A small toy motor drives its gear train through this wheel, which sits on the knurled end of a 2 mm steel shaft that ends 7.5 mm from the motor's mounting face. It turns a PA6 gear of module 0.5 with 50 teeth and a profile shift of −0.3, on an axis 15 mm away, whose teeth lie 4.3 to 6.3 mm from that face, and the ratio must be 5:1. The motor runs at 3,350 rpm with 0.7 mN m and stalls at 3.9; its boss ends 1.6 mm from the face, another gear starts 8 mm from it, and a 3 mm spindle stands 6 mm from the shaft's axis. One goes into each of 200,000 toys a year.

The ratio gives 10 teeth, and the axes' distance gives the same module, 0.5. So few teeth would be badly undercut at 20 degrees. A profile shift of +0.3 thickens their roots and cancels the gear's −0.3, so the distance stays 15 mm.

The load is small: 3.9 mN m at a pitch radius of 2.5 mm is 1.6 N on the teeth at stall. Speed and wear matter more, and moulded acetal runs well against PA6.

The gear's face is only 2 mm wide, but the pinion is 5 mm long, because it holds on the shaft by its press fit alone. The bore is 1.95 mm, with a lead-in, and about 1 mm of material remains under the teeth. Pressed on flush with the shaft's end, it stays 0.5 mm clear of the gear beyond and 0.9 mm clear of the motor's boss. Its tips, 6.2 mm across, pass the spindle by 1.4 mm.

The part in FreeCAD (millimetres):

```python
"""Pinion. Its end toward the motor is z = 0, 2.5 mm from the motor's mounting face, and z points away from the motor."""

from math import acos, cos, pi, radians, sin, tan

import FreeCAD as App
import Part
from FreeCAD import Vector

MODULE, PRESSURE_ANGLE, SHIFT, BACKLASH = 0.5, 20, 0.3, 0.05
PINION_Z = 10
SHAFT_D = 2
PRESS = -0.05
PRESS_D = SHAFT_D + PRESS
PINION_L = 5


def teeth(count, shift=0.0):
    """An involute wheel with a tooth on +x."""
    alpha, pitch = radians(PRESSURE_ANGLE), MODULE * count / 2
    base, root, tip = pitch * cos(alpha), pitch - MODULE * (1.25 - shift), pitch + MODULE * (1 + shift - 0.1 * (shift > 0))
    start = max(base, root)

    def involute(angle):
        return tan(angle) - angle

    def half(r):
        return (pi / 2 + 2 * shift * tan(alpha) - BACKLASH / MODULE) / count + involute(alpha) - involute(acos(min(base / r, 1)))

    def at(r, way, turn):
        angle = turn + way * half(r)
        return Vector(r * cos(angle), r * sin(angle), 0)

    step = 2 * pi / count
    edges = []
    for i in range(count):
        turn = i * step
        gap = turn + step / 2
        if start > root:
            edges.append(Part.LineSegment(at(root, -1, turn), at(start, -1, turn)).toShape())
        edges.append(Part.Arc(at(start, -1, turn), at((start + tip) / 2, -1, turn), at(tip, -1, turn)).toShape())
        edges.append(Part.LineSegment(at(tip, -1, turn), at(tip, 1, turn)).toShape())
        edges.append(Part.Arc(at(tip, 1, turn), at((start + tip) / 2, 1, turn), at(start, 1, turn)).toShape())
        if start > root:
            edges.append(Part.LineSegment(at(start, 1, turn), at(root, 1, turn)).toShape())
        edges.append(Part.Arc(at(root, 1, turn), Vector(root * cos(gap), root * sin(gap), 0), at(root, -1, turn + step)).toShape())
    return Part.Face(Part.Wire(edges))


def bore(d, z0, z1):
    """A bore on the z axis with a lead-in where it starts."""
    hole = Part.makeCylinder(d / 2, z1 - z0, Vector(0, 0, z0))
    lead_in = Part.makeCone(d / 2 + 0.3 * tan(radians(40)), d / 2, 0.3, Vector(0, 0, z0))
    return hole.fuse(lead_in)


pinion = teeth(PINION_Z, SHIFT).extrude(Vector(0, 0, PINION_L))
pinion = pinion.cut(bore(PRESS_D, 0, PINION_L))

result = pinion
Part.show(result)
```
